This is the rigid back of a soft robot hand, five a year, used wet at up to 70 °C and squeezed front to back when picked up. From the middle of the hand's top front edge, four soft finger roots (15 wide, 8 deep, 8.5 long, end flange 0.8 proud and 2 high) sit 3 mm back at ±10.5 and ±31.5, each putting in up to 0.027 N m, with a 6 mm plug neck and an 11 × 7.6 collar 7.2 mm below; a front cover seats 3 mm back on M2 screws 12 down (0, ±37.5) and 92.5 down (±24). Five 9 mm square hose elbows face rearward 75 down (0, ±16) and 89 down (±8), their hubs, 7.8 mm across the lock lugs, out through the back and their 3 mm tubes upward; a thumb socket's tongue, 13.6 high, enters one side 29 down, with an M2 screw 34.8 out and 46.7 down, through a lug that seats 7.5 back; the foot lies 113 down, with M2 screws at ±24, 7 back, and a rear tenon 37.6 × 10.5 on it, which reaches in to 3.2 back.

Everything soft has to be laid in from the front, so the housing is an open tray. It is printed in a resin that bears 80 °C, on its back, which leaves root pockets and cover seat free of supports; only the wide ceiling of the tenon's mortise needs them.

The back wall is 1.5 mm and the pockets 8 mm deep, level with the roots. A groove 16.8 mm wide and 2.2 mm high takes each flange, so a pull on a finger is carried by the housing, and in front by the cover. Below the roots runs a bar 7 mm high with 6.4 mm notches: a plug's neck drops in and its collar hooks underneath.

The hose elbows lie in 9.4 mm square seats, 5 mm deep, which stop them turning. Three 5 mm posts stand up to 0.2 mm from the cover and take a hand's squeeze. The tenon gets a mortise 38 × 10.7 mm with a chamfered mouth. M2 nuts are set in pockets in the back; four more holes of the same kind stay empty.

CAD program (CadQuery, mm):

```python
"""Palm housing. x = 0 is the hand's front face, with +x to the front; the thumb is at -y; z = 0 is the foot's underside, so the hand's top front edge lies at z = 117."""

import math

import cadquery as cq

FIT = 0.2  # play on each side between printed pieces
LEAD = 0.4  # lead-in chamfers
PALM_W, PALM_T, PALM_R = 82, 12.5, 12
PALM_TOP, PALM_LOW = 117, 37
WRIST_W = 57
SCALLOP_R, SCALLOP_DEEP, SCALLOP_H = 3, 0.8, 6  # two shallow hollows in the wrist's face, just above the foot
COVER_T, COVER_LOW = 2, 20.5
SEAM = 1
SIDE_WALL, BACK_WALL = 2.5, 1.5
PARTING = -COVER_T - SEAM
BACK = -PALM_T
FLOOR = BACK + BACK_WALL
MIDDLE = (PARTING + FLOOR) / 2  # plugs, tubes and the foot's screws lie in this plane
FINGER_PITCH, SLOT_W = 21, 2
FINGER_Y = [(k - 1.5) * FINGER_PITCH for k in range(4)]
SLOT_Y = [-FINGER_PITCH, 0, FINGER_PITCH]
BRIDGE_H = 7  # the bar under the roots, which takes the upper screws
THROAT_W, THROAT_TOP = 38, 29  # the room in the wrist, between its two screw posts
POST_D, POSTS = 5, [(-26, 60), (0, 78), (26, 60)]  # they take a hand's pinch from the cover to the back wall
CLEAR_D = 2.4
LONG = 12
NUT_AF, NUT_H, NUT_SINK = 4, 1.6, 2.6
BOND = 0.1  # the nuts are set in epoxy, with this gap on each side
NUT_ROOM = NUT_AF + 2 * BOND
BOSS_D = 7
EDGE_Y, TOP_ROW_Z, LOW_ROW_Z = 37.5, 105, 46
WRIST_Y, WRIST_ROW_Z = 24, 24.5
SCREWED = [(-EDGE_Y, TOP_ROW_Z), (0, TOP_ROW_Z), (EDGE_Y, TOP_ROW_Z), (-WRIST_Y, WRIST_ROW_Z), (WRIST_Y, WRIST_ROW_Z)]
CORNER_HOLES = [(-EDGE_Y, LOW_ROW_Z), (EDGE_Y, LOW_ROW_Z)]
SPARE = [(-FINGER_PITCH, TOP_ROW_Z), (FINGER_PITCH, TOP_ROW_Z), *CORNER_HOLES]  # four holes stay empty
FOOT_T = 4
FOOT_SCREWS = [(MIDDLE, -WRIST_Y), (MIDDLE, WRIST_Y)]  # from below into the wrist's posts
FOOT_NUT_Z = 10.5
BLOCK_H = 10.5
THROAT_LEAD = 1
PORT_PITCH, PORT_ROWS = 8, (42, 28)
PORT_AT = [((k - 2) * PORT_PITCH, PORT_ROWS[k % 2]) for k in range(5)]
LUG_D = 7.8
LUER_BODY = 9
SEAT_W = WRIST_W - 2 * SIDE_WALL
SEAT_FRONT = -6
SEAT_WALL = 2
SEAT_TOP = PORT_ROWS[0] + LUER_BODY / 2 + SEAT_WALL
TUBE_D = 3
FINGER_W = 15
ROOT_L, ROOT_H = 8.5, PARTING - FLOOR
FLANGE = 0.8
FLANGE_T = 2
NECK_D = 6
WINDOW_LOW, WINDOW_TOP = 74, 88  # the tongue's seat in the palm's side
LUG_AT = (-34.8, 70.3)
LUG_PAD = -7.5
SIDE = -PALM_W / 2
ROOT_END = PALM_TOP - ROOT_L
BRIDGE_LOW = ROOT_END - BRIDGE_H
BLOCK_TOP = FOOT_T + BLOCK_H
LOW = (True, True, False)
STANDING = (True, False, False)


def front(x, z=0):
    """A workplane parallel to the cover: across is y, up is z."""
    return cq.Workplane("YZ", origin=(x, 0, z))


def palm_outline(x, low, depth, inset=0.0):
    """Palm and wrist from the front, down to z = low."""
    wrist = front(x, low).box(WRIST_W - 2 * inset, PALM_LOW + PALM_R - low, depth, centered=STANDING)
    return (
        front(x, PALM_LOW + inset)
        .box(PALM_W - 2 * inset, PALM_TOP - PALM_LOW - 2 * inset, depth, centered=STANDING)
        .edges("|X and <Z")
        .fillet(PALM_R - inset)
        .union(wrist)
    )


def palm_room(wall):
    """The hollow of the palm, less the bridge and the bosses of the corner holes."""
    return (
        palm_outline(FLOOR, THROAT_TOP, ROOT_H, wall)
        .cut(front(FLOOR, BRIDGE_LOW).box(PALM_W, PALM_TOP, ROOT_H, centered=STANDING))
        .cut(front(FLOOR).pushPoints(CORNER_HOLES).circle(BOSS_D / 2).extrude(ROOT_H))
    )


def over_corners(flats):
    """A hexagon's width over its corners, from its width over flats."""
    return flats / math.cos(math.pi / 6)


def nut_pocket(y, z):
    """A hexagon with a flared mouth at the back, sunk toward +x."""
    plane = cq.Plane(origin=(BACK, y, z), xDir=(0, 0, -1), normal=(1, 0, 0))
    mouth = cq.Workplane(plane).polygon(6, over_corners(NUT_ROOM + 2 * LEAD)).extrude(2 * LEAD, taper=45)
    return cq.Workplane(plane).polygon(6, over_corners(NUT_ROOM)).extrude(NUT_SINK).union(mouth)


housing = palm_outline(BACK, FOOT_T, PARTING - BACK).union(
    front(PARTING, FOOT_T).box(WRIST_W, COVER_LOW - FIT - FOOT_T, -PARTING, centered=STANDING)
)

# Scallops above the foot
scallops = cq.Workplane(
    "XY", origin=(SCALLOP_R - SCALLOP_DEEP, 0, FOOT_T + SCALLOP_H - SCALLOP_R)
).pushPoints([(0, -WRIST_Y), (0, WRIST_Y)])
housing = housing.cut(scallops.circle(SCALLOP_R).extrude(-SCALLOP_H, combine=False))
housing = housing.cut(scallops.sphere(SCALLOP_R, combine=False))

# Hollow, throat, root pockets and the thumb's window
housing = (
    housing.cut(palm_room(SIDE_WALL))
    .cut(front(FLOOR, COVER_LOW).box(THROAT_W, THROAT_TOP - COVER_LOW, ROOT_H, centered=STANDING))
    .cut(
        front(FLOOR, ROOT_END)
        .pushPoints([(y, 0) for y in FINGER_Y])
        .box(FINGER_W, ROOT_L, ROOT_H, centered=STANDING)
    )
    .cut(
        front(FLOOR)
        .center(SIDE, WINDOW_LOW)
        .box(2 * SIDE_WALL, WINDOW_TOP - WINDOW_LOW, ROOT_H, centered=STANDING)
    )
)

# Notches for the plugs' necks
housing = housing.cut(
    cq.Workplane("XY", origin=(0, 0, BRIDGE_LOW))
    .pushPoints([(PARTING, y) for y in FINGER_Y])
    .slot2D(ROOT_H + NECK_D + 2 * FIT, NECK_D + 2 * FIT)
    .extrude(BRIDGE_H)
)
mouths = cq.selectors.BoxSelector(
    (PARTING - FIT, SIDE + FIT, BRIDGE_LOW), (PARTING + FIT, -SIDE - FIT, PALM_TOP)
)
housing = housing.edges("|Z").edges(mouths).chamfer(LEAD)
sills = cq.selectors.BoxSelector(
    (PARTING - FIT, SIDE - FIT, WINDOW_LOW - FIT), (PARTING + FIT, 0, WINDOW_TOP + FIT)
)
housing = housing.edges("|Y").edges(sills).chamfer(LEAD)

# Grooves for the roots' flanges
housing = housing.cut(
    cq.Workplane("XY", origin=(MIDDLE, 0, ROOT_END))
    .pushPoints([(0, y) for y in FINGER_Y])
    .box(ROOT_H, FINGER_W + 2 * FLANGE + FIT, FLANGE_T + FIT, centered=LOW)
)

# The bed of the Luer elbows: a square seat for each, and a slot for its tube
seat_rims = cq.selectors.BoxSelector(
    (SEAT_FRONT - FIT, -SEAT_W / 2 + FIT, COVER_LOW + FIT), (SEAT_FRONT + FIT, SEAT_W / 2 - FIT, SEAT_TOP - FIT)
)
bed = (
    front(FLOOR, COVER_LOW)
    .box(SEAT_W, SEAT_TOP - COVER_LOW, SEAT_FRONT - FLOOR, centered=STANDING)
    .cut(
        front(FLOOR)
        .pushPoints(PORT_AT)
        .rect(LUER_BODY + 2 * FIT, LUER_BODY + 2 * FIT)
        .extrude(SEAT_FRONT - FLOOR)
    )
    .faces(">X")
    .edges(seat_rims)
    .chamfer(LEAD)
    .cut(
        front(FLOOR)
        .pushPoints(PORT_AT)
        .box(TUBE_D + 2 * FIT, SEAT_TOP, SEAT_FRONT - FLOOR, centered=STANDING)
    )
)
housing = housing.union(bed)

# Posts, and the pad under the socket's lug
housing = housing.union(
    front(FLOOR).pushPoints(POSTS).circle(POST_D / 2).extrude(-COVER_T - FIT - FLOOR)
).union(
    front(FLOOR)
    .center(SIDE + SIDE_WALL, LUG_AT[1])
    .box(BOSS_D + FIT, BOSS_D, LUG_PAD - FLOOR, centered=(False, True, False))
)

# Slots between the fingers, screw holes, the holes for the elbows' hubs and the tenon's mortise
housing = (
    housing.cut(
        front(BACK, ROOT_END)
        .pushPoints([(y, 0) for y in SLOT_Y])
        .box(SLOT_W, ROOT_L, PARTING - BACK, centered=STANDING)
    )
    .cut(front(BACK).pushPoints([*SCREWED, *SPARE, LUG_AT]).circle(CLEAR_D / 2).extrude(PARTING - BACK))
    .cut(front(BACK).pushPoints(PORT_AT).circle(LUG_D / 2 + FIT).extrude(PARTING - BACK))
    .cut(front(BACK, FOOT_T).box(THROAT_W, BLOCK_H + FIT, PARTING - BACK, centered=STANDING))
)
jambs = cq.selectors.BoxSelector(
    (BACK - FIT, -THROAT_W / 2 - FIT, FOOT_T), (BACK + FIT, THROAT_W / 2 + FIT, BLOCK_TOP)
)
housing = housing.edges("|Z").edges(jambs).chamfer(THROAT_LEAD)

# Nut pockets in the back
for y, z in [*SCREWED, *SPARE, LUG_AT]:
    housing = housing.cut(nut_pocket(y, z))

# Holes and nut slots for the foot's screws
foot_nuts = cq.Workplane("XY", origin=(0, 0, FOOT_NUT_Z)).pushPoints(FOOT_SCREWS)
housing = (
    housing.cut(
        cq.Workplane("XY", origin=(0, 0, FOOT_T)).pushPoints(FOOT_SCREWS).circle(CLEAR_D / 2).extrude(LONG)
    )
    .cut(foot_nuts.polygon(6, over_corners(NUT_ROOM)).extrude(NUT_H + 2 * FIT, combine=False))
    .cut(
        cq.Workplane("XY", origin=(BACK, 0, FOOT_NUT_Z))
        .pushPoints([(0, y) for _, y in FOOT_SCREWS])
        .box(MIDDLE - BACK, NUT_ROOM, NUT_H + 2 * FIT, centered=(False, True, False))
    )
    .cut(
        front(BACK, FOOT_NUT_Z + NUT_H / 2 + FIT)
        .pushPoints([(y, 0) for _, y in FOOT_SCREWS])
        .rect(NUT_ROOM + 2 * LEAD, NUT_H + 2 * (FIT + LEAD))
        .extrude(2 * LEAD, taper=45)
    )
)

result = housing
```
